A camera head clings by a magnet to a hollow plastic ball, 46 mm across, and needs something inside the ball to pull on. Datum: the ball's centre, z up.

The ball's upper half is a skin whose inside is a sphere of radius 22 mm, down to z = 0. The lower half continues with a rim of nearly the same inner radius, and a ledge at z = −2.3. This part is bonded to both halves and must keep them in line.

The magnet is a 13 mm disc whose flat face stays 23.5 mm from the centre. It swings up to 80 degrees from upright in any direction and should pull with about 9 N when upright. The ball is closed for good, in dry rooms. Quantity: 60,000 a year.

It has to be soft steel, as close under the skin as glue allows, so the outside radius is 21.85 mm, 0.15 mm less than the skin's.

The flux sets the thickness. A pull of 9 N over the magnet's 133 mm² means about 0.41 T. All of that must leave sideways through the steel under the magnet's edge: 0.41 x 133 / (π x 13 x 0.8) = 1.7 T. Mild steel is near saturation there, so a much thinner dome would cost pull.

Below the centre I add a straight skirt of 2 mm. At 80 degrees the magnet's lower edge reaches z = −2.3, so the skirt backs all but the last 0.3 mm. It also stands in the lower half's rim and lines up the two halves, without touching the ledge.

DC01 draws well. A round blank takes this shape in two draws and is then trimmed and zinc-plated against rust.

The part in CadQuery (millimetres):

```python
"""Steel dome. What the magnet pulls on. Its skirt lies under the magnet at full lean, and centres the ball's halves"""

import math

import cadquery as cq

BALL_R = 23
PLAY = 0.15  # a side, between mouldings and where glue goes
SKIN = 1
DOME_T = 0.8
DOME_SKIRT = 2
DOME_R = BALL_R - SKIN - PLAY

inner = DOME_R - DOME_T
mid = math.sqrt(0.5)  # halfway round a quarter arc
dome = (
    cq.Workplane("XZ")
    .moveTo(0, DOME_R)
    .threePointArc((DOME_R * mid, DOME_R * mid), (DOME_R, 0))
    .lineTo(DOME_R, -DOME_SKIRT)
    .lineTo(inner, -DOME_SKIRT)
    .lineTo(inner, 0)
    .threePointArc((inner * mid, inner * mid), (0, inner))
    .close()
    .revolve(360, (0, 0, 0), (0, 1, 0))
)

result = dome
```
